Each powered finger pivots on a metal base, and the moving drive behind the pivot needs a cover on its back and sides. Measure from the pivot axis: y toward the back of the hand, z toward the fingertip.

The base's upper block is 14.2 mm wide. The base has a ledge on each side at z −6.5, and a flat rear face at y 18.6 with two M1.6 threads at x ±1.8, z −9.1. Behind y 6.5 the block ends and the base's top lies at z −7.7. Below that the base is 17 mm wide as far as y 8.8 and 14.2 mm wide behind it, down to its underside at z −10.6. The finger swings through 90° toward the palm. Its drive end is 10.5 mm wide and rounded, and its rear corner sweeps a radius of 19.3 mm about the axis, reaching straight back at 23° of bend. Further out the finger is 12.6 mm wide, with its back at y 18.8 when straight. The next finger stands 18 mm away, centre to centre.

The part sees knocks, sweat and sleeves, and carries no working load. 800 a year.

This is a thin hood that must clear a swinging corner and still leave room for the next finger. At 17 mm wide it leaves 1 mm between neighbours. Walls of 1.2 mm leave 14.6 mm inside, which clears the base by 0.2 mm a side and the finger by 1 mm.

The back is a half round. It bulges by 0.8 mm at the height of the axis, which puts its inside at y 20.4, 1.1 mm clear of the corner; a straight back would leave 0.3 mm. The palm side is open from y −1.9, so the finger can close.

The flanks stand on the base's ledges. A pad behind meets the rear face, and two slots, open at the bottom, take the M1.6 screws on a flat seat. The swinging corner comes closest at the pad's upper inner edge, 19.7 mm from the axis, and clears it by 0.4 mm. The upper front corners are rounded to 4.5 mm, and the rim at the back is eased.

It is printed upright in PA12 and lacquered. The double curve needs no tool that way.

The model, in CadQuery:

```python
"""Knuckle fairing."""

import cadquery as cq

BASE_WIDTH = 17
BASE_FRONT = -4.8
BASE_UNDER = -10.6
BASE_BLOCK_END = 6.5
BASE_SHOULDER = 8.8
BASE_REAR = 18.6
BASE_LEDGE = -6.5
BASE_FLOOR = -7.7
BACK_CENTRE = 12.3
FAIRING_WALL, FAIRING_TOP, FAIRING_FRONT, FAIRING_CORNER, FAIRING_RIM = 1.2, 10, -1.9, 4.5, 0.7
FAIRING_BULGE = [(BASE_UNDER + 0.1, 0), (0, 0.8), (FAIRING_TOP, 0)]
FAIRING_SCREW = (1.8, -9.1)
FAIRING_SEAT = 19.6


def brick(x0, x1, y0, y1, z0, z1):
    return cq.Workplane("XY").box(x1 - x0, y1 - y0, z1 - z0, centered=False).translate((x0, y0, z0))


def knuckle_plan(width, front, centre, z):
    """Square toward the palm, round toward the back."""
    return (
        cq.Workplane("XY", origin=(0, 0, z))
        .moveTo(-width / 2, centre)
        .lineTo(-width / 2, front)
        .lineTo(width / 2, front)
        .lineTo(width / 2, centre)
        .threePointArc((0, centre + width / 2), (-width / 2, centre))
        .close()
        .val()
    )


def knuckle_loft(width, front):
    plans = [knuckle_plan(width, front, BACK_CENTRE + bulge, z) for z, bulge in FAIRING_BULGE]
    return cq.Workplane(obj=cq.Solid.makeLoft(plans))


half = BASE_WIDTH / 2
flank = (
    cq.Workplane("YZ")
    .moveTo(FAIRING_FRONT, BASE_LEDGE + 0.1)
    .lineTo(BASE_BLOCK_END + 0.2, BASE_LEDGE + 0.1)
    .lineTo(BASE_BLOCK_END + 0.2, BASE_FLOOR + 0.1)
    .lineTo(BASE_SHOULDER + 1.6, BASE_FLOOR + 0.1)
    .lineTo(BASE_SHOULDER + 1.6, BASE_UNDER)
    .lineTo(25, BASE_UNDER)
    .lineTo(25, FAIRING_TOP - 0.1)
    .lineTo(FAIRING_FRONT + FAIRING_CORNER, FAIRING_TOP - 0.1)
    .tangentArcPoint((FAIRING_FRONT, FAIRING_TOP - 0.1 - FAIRING_CORNER), relative=False)
    .close()
    .extrude(BASE_WIDTH, both=True)
)
slots = (
    cq.Workplane("XZ", origin=(0, BASE_REAR, 0))
    .pushPoints([(side * FAIRING_SCREW[0], FAIRING_SCREW[1] - 1) for side in (-1, 1)])
    .slot2D(2 + 1.8, 1.8, 90)
    .extrude(2, both=True)
)

fairing = (
    knuckle_loft(BASE_WIDTH, BASE_FRONT)
    .cut(knuckle_loft(BASE_WIDTH - 2 * FAIRING_WALL, BASE_FRONT - 1))
    .intersect(flank)
    .faces(">Z")
    .edges(">Y")
    .fillet(FAIRING_RIM)
    .union(brick(-3.8, 3.8, BASE_REAR, FAIRING_SEAT + 0.2, FAIRING_BULGE[0][0], BASE_LEDGE))
    .cut(brick(-half, half, FAIRING_SEAT, 25, BASE_UNDER, FAIRING_SCREW[1] + 1.7))
    .cut(slots)
)

result = fairing
```
